This housing holds the 60 mm ball of an aircraft fuel cock; all distances run from the ball's centre. Two end fittings close it along the pipe, with joint faces 31 mm either side, 63.94 mm spigots 10 mm long with O-rings, and four M8 x 1 screws each on a 61 mm square. Upward, the spindle's O-rings need a 14 mm bore at 34.5 and 38.5 mm, an 18.04 mm bush sits from 41.5 to 53.5 mm, and above it turns an 18 mm shoulder with a half-disc of 14.5 mm radius, from 55.6 to 59.6 mm, to be stopped 90 degrees apart against 30 N m. An M32 x 1.5 cap clamps a 37 mm lock washer at 45 mm, whose lips are staked into notches. Fuel reaches 13 bar in proof, static charge must drain through the housing, and 1,500 light ones are needed a year.

The shape is hollow, light and pressure tight, so I gravity die cast it in A356 round a sand core and machine only what fits. The chamber is 64 mm, which clears the ball by 2 mm. The 5 mm barrel wall sees 1.3 × 32 / 5 = 8 MPa at proof, so casting sets it, not pressure.

Flanges 78 mm square and 6.5 mm thick are tapped right through. Both chamber mouths have a 1.5 mm lead-in for the spigot's O-ring.

The stop is a quarter of the neck's rim, left 5 mm high. The half-disc bears on it from 9.75 to 14.5 mm radius over 4 mm of height, so 30 N m gives 2.47 kN and 130 MPa. That needs the T6 temper, which yields at about 185 MPa. The collar under the lock washer has two notches 0.7 mm deep. Chromate protects the casting and still conducts.

CAD program (CadQuery, mm):

```python
"""Body."""

import math
import cadquery as cq

EDGE = 0.4
FLANGE, CORNER = 78, 8.5
SCREW_SQUARE = 61
STOCK, DRAFT = 1.5, 2  # of the castings
HALF_LENGTH, BODY_FLANGE_T = 31, 6.5
BARREL_D, BLEND = 74, 3
PAD_Y, PAD_W, PAD_SLOPE = 37.5, 30, 65  # a flat pad on each side
NECK_D = 34
COLLAR_D, COLLAR_Z, COLLAR_TOP, COLLAR_CONE = 37, 42, 45, 0.6
CHAMBER_D, LEAD_IN = 64, 1.5
CAP_THREAD, CAP_PITCH, RELIEF_W = 32, 1.5, 3  # M32 x 1.5
PILOT_H = 0.8  # centres the lock washer and stays clear of the cap
NECK_TOP, STOP_H = 60, 5  # one quarter of the neck's rim is left standing as the stop
GLAND_D, GLAND_LEAD_IN, POCKET_D = 14, 1, 19.5  # sealing bore, and the room for the spindle's shoulder
NOTCH_R, NOTCH_DEPTH = 1.5, 0.7  # locking notches of collar and cap
COLLAR_NOTCH_ANGLE = 45
BUSH_D = 18
BUSH_L = 12
BUSH_Z = 41.5
SCREW_D = 8
BALL_D = 60
SPINDLE_TOP = 86
CAP_D = 41
LEAN = math.tan(math.radians(DRAFT))
RELIEF_Z = COLLAR_TOP + PILOT_H
BUSH_TOP = BUSH_Z + BUSH_L
STOP_Z = NECK_TOP - STOP_H
THREAD_DEPTH = 0.613 * CAP_PITCH
NECK_RELIEF_D = CAP_THREAD - 1.5 * CAP_PITCH
LEAD_IN_SLOPE = math.tan(math.radians(30))
LEAD_IN_R = LEAD_IN * LEAD_IN_SLOPE
GLAND_MOUTH_R = GLAND_D / 2 + GLAND_LEAD_IN * LEAD_IN_SLOPE
SCREWS = [(i * SCREW_SQUARE / 2, j * SCREW_SQUARE / 2) for i, j in ((1, 1), (-1, 1), (-1, -1), (1, -1))]
SCREW_R = SCREW_SQUARE / math.sqrt(2)
NECK_OUTSIDE = [(NECK_RELIEF_D / 2, NECK_TOP), (NECK_RELIEF_D / 2, STOP_Z), (CAP_THREAD / 2, STOP_Z - THREAD_DEPTH), (CAP_THREAD / 2, COLLAR_TOP),
                (COLLAR_D / 2, COLLAR_TOP), (COLLAR_D / 2, COLLAR_Z - STOCK)]
NECK_INSIDE = [(POCKET_D / 2, NECK_TOP), (POCKET_D / 2, BUSH_TOP), (BUSH_D / 2, BUSH_TOP - EDGE), (BUSH_D / 2, BUSH_Z),
               (GLAND_MOUTH_R, BUSH_Z), (GLAND_D / 2, BUSH_Z - GLAND_LEAD_IN), (GLAND_D / 2, BALL_D / 2)]


def body_form():
    """Barrel, side pads, neck and the drafted backs of both flanges as cast; the die parts on the XZ plane."""
    neck_r, collar_r, thread_r = NECK_D / 2, COLLAR_D / 2 + STOCK, CAP_THREAD / 2 + STOCK
    back, lean = HALF_LENGTH - BODY_FLANGE_T, 2 * LEAN

    # Both pads are the ends of one bar through the barrel
    root_y = PAD_Y * 3 / 4
    root_z = PAD_W / 2 + PAD_Y / 4 / math.tan(math.radians(PAD_SLOPE))
    pads = (
        cq.Workplane("YZ", origin=(-HALF_LENGTH, 0, 0))
        .polyline([(PAD_Y, PAD_W / 2), (root_y, root_z), (-root_y, root_z), (-PAD_Y, PAD_W / 2),
                   (-PAD_Y, -PAD_W / 2), (-root_y, -root_z), (root_y, -root_z), (PAD_Y, -PAD_W / 2)])
        .close()
        .extrude(2 * HALF_LENGTH)
    )
    barrel = (
        cq.Workplane("YZ", origin=(-HALF_LENGTH, 0, 0))
        .circle(BARREL_D / 2)
        .extrude(2 * HALF_LENGTH)
        .union(pads)
        .edges("|X")
        .edges(">Z or <Z")
        .fillet(BLEND + 0.5)
    )

    neck = (
        cq.Workplane("XZ")
        .polyline([(0, 0), (neck_r, 0), (neck_r, COLLAR_Z - COLLAR_CONE), (collar_r, COLLAR_Z + COLLAR_CONE), (collar_r, COLLAR_TOP + STOCK),
                   (thread_r, COLLAR_TOP + 2 * STOCK), (thread_r, NECK_TOP + STOCK), (0, NECK_TOP + 2 * STOCK)])
        .close()
        .revolve(360, (0, 0, 0), (0, 1, 0))
        .edges(cq.selectors.NearestToPointSelector((0, 0, COLLAR_Z - COLLAR_CONE)))
        .fillet(STOCK)
        .edges(cq.selectors.NearestToPointSelector((0, 0, COLLAR_TOP + 2 * STOCK)))
        .fillet(STOCK)
    )
    # Blend where the neck meets the barrel
    casting = (
        barrel.union(neck)
        .edges(cq.selectors.BoxSelector((-neck_r - 1, -neck_r - 1, 0), (neck_r + 1, neck_r + 1, BARREL_D / 2 + 1), boundingbox=True))
        .fillet(BLEND)
    )

    for side in (1, -1):
        flange = (
            cq.Workplane("XZ")
            .polyline([(side * (back - SCREW_R * lean), 0), (side * FLANGE, 0), (side * FLANGE, FLANGE),
                       (side * (back + (FLANGE - SCREW_R) * lean), FLANGE)])
            .close()
            .revolve(360, (0, 0, 0), (1, 0, 0))
        )
        casting = casting.union(flange)
    # Blend where the backs of the flanges meet barrel and pads
    return casting.edges().filter(lambda e: back - 1 < abs(e.Center().x) < back).fillet(BLEND)


# Faces and rims of the flanges, then the ball's chamber and the tapped holes
envelope = (
    cq.Workplane("XY")
    .box(2 * HALF_LENGTH, FLANGE, FLANGE)
    .edges("|X")
    .chamfer(CORNER)
    .union(cq.Workplane("XY").box(2 * (HALF_LENGTH - BODY_FLANGE_T - BLEND), 2 * FLANGE, 2 * FLANGE))
)
chamber = (
    cq.Workplane("XZ")
    .polyline([(-HALF_LENGTH, 0), (HALF_LENGTH, 0), (HALF_LENGTH, CHAMBER_D / 2 + LEAD_IN_R), (HALF_LENGTH - LEAD_IN, CHAMBER_D / 2),
               (LEAD_IN - HALF_LENGTH, CHAMBER_D / 2), (-HALF_LENGTH, CHAMBER_D / 2 + LEAD_IN_R)])
    .close()
    .revolve(360, (0, 0, 0), (1, 0, 0))
)
screw_holes = (
    cq.Workplane("YZ", origin=(-HALF_LENGTH, 0, 0))
    .pushPoints(SCREWS)
    .circle(SCREW_D / 2)
    .extrude(2 * HALF_LENGTH)
)
body = body_form().intersect(envelope).cut(chamber).cut(screw_holes)

# Neck: thread and collar outside, bush seat and sealing bore inside
neck_turning = (
    cq.Workplane("XZ")
    .polyline([(0, BALL_D / 2), *NECK_INSIDE[::-1], *NECK_OUTSIDE, (CAP_D / 2, COLLAR_Z - STOCK), (CAP_D / 2, SPINDLE_TOP), (0, SPINDLE_TOP)])
    .close()
    .revolve(360, (0, 0, 0), (0, 1, 0))
)
thread_relief = (
    cq.Workplane("XY", origin=(0, 0, RELIEF_Z))
    .circle(NECK_RELIEF_D / 2 + CAP_PITCH)
    .circle(NECK_RELIEF_D / 2)
    .extrude(RELIEF_W)
)
body = body.cut(neck_turning).cut(thread_relief)

# The stop, and the locking notches
stop = cq.Workplane("XY", origin=(-CAP_D, -CAP_D, STOP_Z)).box(CAP_D, CAP_D, STOP_H, centered=False)
stop_room = cq.Workplane("XY", origin=(0, 0, STOP_Z)).circle(CAP_D / 2).extrude(STOP_H).cut(stop)
notches = (
    cq.Workplane("XY", origin=(0, 0, COLLAR_TOP + NOTCH_R - NOTCH_DEPTH))
    .polarArray(COLLAR_D / 2, COLLAR_NOTCH_ANGLE, 360, 2)
    .sphere(NOTCH_R)
)
body = body.cut(stop_room).cut(notches)

result = body
```
